The electronics box on our beach rover is built from flat 5 mm plastic panels that meet at right angles. We need a small connector for the inside corners: six a box, one box a year.

Take the inner corner line of two panels as datum. Each panel has a 4.5 mm hole for an M4 screw, 26 mm from that line, and the two holes lie in one plane square to it. At the two front corners the end of the 2 mm window is clamped between the wall and the connector; there the line is where the window's inner face meets the floor. The screws come from outside; their nuts are inside and must be reached with a spanner. Seen from its panel, each screw ends 11 mm inside.

When the box is lifted by a wall, one connector may carry 50 N at its screw. Some salt air and damp will get in. Boards and wiring crowd the box, so keep it short along the corner.

Stock aluminium angle already has the right shape, so six pieces cost six saw cuts and twelve holes. Bending them from sheet would add a set-up for nothing. The alloy is 6063-T6, which copes with salt air.

The legs are 35 mm long and 3 mm thick. That leaves 9 mm from each hole's centre to the leg's end. Each 4.5 mm hole is 26 mm from the corner, to meet the panels' holes. That leaves almost 19 mm from each nut to the other leg, which is room for a spanner.

Along the corner I saw them to 16 mm, which leaves almost 6 mm beside each hole. At 50 N the leg's root sees 50 × 26 / 24 = 54 N/mm², about a third of the alloy's yield. The pieces are tumbled to take off sharp edges near the wiring.

The part in CadQuery (millimetres):

```python
"""Box angle. Legs along x and y, sawn along z."""

import cadquery as cq

M4 = 4.5
ANGLE_LEG, ANGLE_T, ANGLE_W, ANGLE_HOLE = 35, 3, 16, 26


def holes(points, d, plane="XY", reach=40):
    """Through holes at points of a plane."""
    return cq.Workplane(plane).pushPoints(points).circle(d / 2).extrude(reach, both=True)


result = (
    cq.Workplane("XY")
    .workplane(offset=-ANGLE_W / 2)
    .polyline([(0, 0), (ANGLE_LEG, 0), (ANGLE_LEG, ANGLE_T), (ANGLE_T, ANGLE_T), (ANGLE_T, ANGLE_LEG), (0, ANGLE_LEG)])
    .close()
    .extrude(ANGLE_W)
    .cut(holes([(ANGLE_HOLE, 0)], M4, "XZ"))
    .cut(holes([(ANGLE_HOLE, 0)], M4, "YZ"))
)
```
